- Holds the top of a vacuum-formed plastic cover at its height above a robot's platform plate.
- Below: aluminium plate, 5 mm thick, with a 6.6 mm hole.
- Above: the cover's flat underside, 136 mm over the plate; the cover is 3 mm thick there, with a 7.5 mm hole.
- M6 × 16 screws come from outside at both ends, the upper one over a 1.6 mm washer.
- The cover's inner wall passes 14 mm from the post's axis, with a 4 mm radius in the corner.
- Four posts share a cover of under 2 kg, at 3 g.
- Dry, sealed room, −20 to 60 °C.
- 160 a year.

Nothing here asks for more than a pillar with a thread in each end. I cut it from 16 mm drawn 6061 bar, whose skin stays as it comes, and face it to 136 mm.

The diameter follows from the cover. A 16 mm end leaves a ring nearly 4 mm wide round the 7.5 mm hole for the plastic to bear on, and it stays clear of the radius in the cover's corner.

Both ends are tapped M6, 15 mm deep. The screws reach in about 11 mm, so they can't bottom out before they clamp. The ends are alike, which means the post can't go in upside down.

Strength decides nothing: a quarter of the cover at 3 g is under 15 N. The edges have 0.5 mm chamfers.

The part in CadQuery (millimetres):

```python
"""Platform post."""

import cadquery as cq

PITCH = {3: 0.5, 4: 0.7, 5: 0.8, 6: 1, 8: 1.25}
BREAK = 0.5  # lead-in chamfers
POST_D = 16
PLATFORM_Z, PLATFORM_T, PLATFORM_WALL = 552, 5, 3
PLATFORM_TOP = PLATFORM_Z + PLATFORM_T
PLATFORM = [(PLATFORM_Z + 2, 271, -271, 221, 20, 1500), (608, 268, -268, 218, 20, 1500), (636, 223, -225, 179, 13, 9000), (696, 219, -221, 175, 12, 9000)]
PLATFORM_HIGH = PLATFORM[-1][0]


def tap(d, depth):
    """Blind tapped hole down -Z from the origin, with the drill's run-out below the thread."""
    core, end = d - PITCH[d], depth + 2 * PITCH[d]
    return (
        cq.Workplane("XZ")
        .polyline([(0, 0), (d / 2, 0), (d / 2, -depth), (core / 2, -depth), (core / 2, -end), (0, -end - 0.3 * core)])
        .close()
        .revolve(360, (0, 0), (0, 1))
    )


PLATFORM_POST = PLATFORM_HIGH - PLATFORM_WALL - PLATFORM_TOP
length = PLATFORM_POST
deep = 15

tool = tap(6, deep)

result = (
    cq.Workplane("XY")
    .circle(POST_D / 2)
    .extrude(length)
    .edges("%CIRCLE")
    .chamfer(BREAK)
    .cut(tool.translate((0, 0, length)))
    .cut(tool.rotate((0, 0, 0), (1, 0, 0), 180))
)
```
